Under the 4 mm top plate of a load-carrying cart, five members run from side to side and hold up the plate's overhanging edges. Measure from the cart's centreline.

- Height available: 20 mm below the plate.
- Crosses two lengthwise ribs, 6 mm thick and 20 high, at ±87. These keep their lower half whole and are open in their upper half.
- The deck reaches 260 mm to each side, with no other support beyond the lengthwise ribs at mid-length.
- Load: 2.4 N/mm along the part at most.
- A light strip hangs inside the plate's edge, from 252 to 258.
- All five places take the same part: 1,000 a year.

The edges overhang by 173 mm, so the load bends them down and stretches the top of the rib where it crosses the lengthwise ones. That suits a half lap with the slots cut from below: the upper half runs through, joined to the plate.

The moment at that crossing is 2.4 x 173²/2, about 36 N m. The remaining 10 x 6 mm, with some 100 mm of plate above it, has 324 mm³, which gives 111 MPa. I use 6 mm S355, which leaves room for a load that stands near the edge.

The slots are 6.4 mm wide, 0.2 mm of play a side, so the grid drops together by hand. On ribs 6 mm thick that play lets the grid lean by nearly 4°, so a jig must hold it square for welding. The length of 500 mm ends 2 mm short of the light strip. It is a plain laser-cut bar, the same for all five places.

CAD program (build123d, mm):

```python
"""Cross rib, drawn lying flat: x runs across the cart from its centreline, y points up to the plate, and y = 0 is at half the rib's height."""

from build123d import *

SIDES = (1, -1)  # left, right
WELD_GAP = 0.2  # a side, where plates and tubes are set into each other
WIDTH = 520
DECK_EDGE = 24
DECK_T = 4
RIB_T = 6
RIB_H = DECK_EDGE - DECK_T
LONG_RIB_X = 87
RIB_SHORT = 10
length = WIDTH - 2 * RIB_SHORT
crossings = [s * LONG_RIB_X for s in SIDES]
slot_up = -1
teeth = ()

with BuildPart() as rib:
    with BuildSketch():
        Rectangle(length, RIB_H)
        for tooth in teeth:
            add(tooth)
        with Locations(*[(x, slot_up * RIB_H / 2) for x in crossings]):
            Rectangle(RIB_T + 2 * WELD_GAP, RIB_H, mode=Mode.SUBTRACT)
    extrude(amount=RIB_T / 2, both=True)

result = rib.part
```
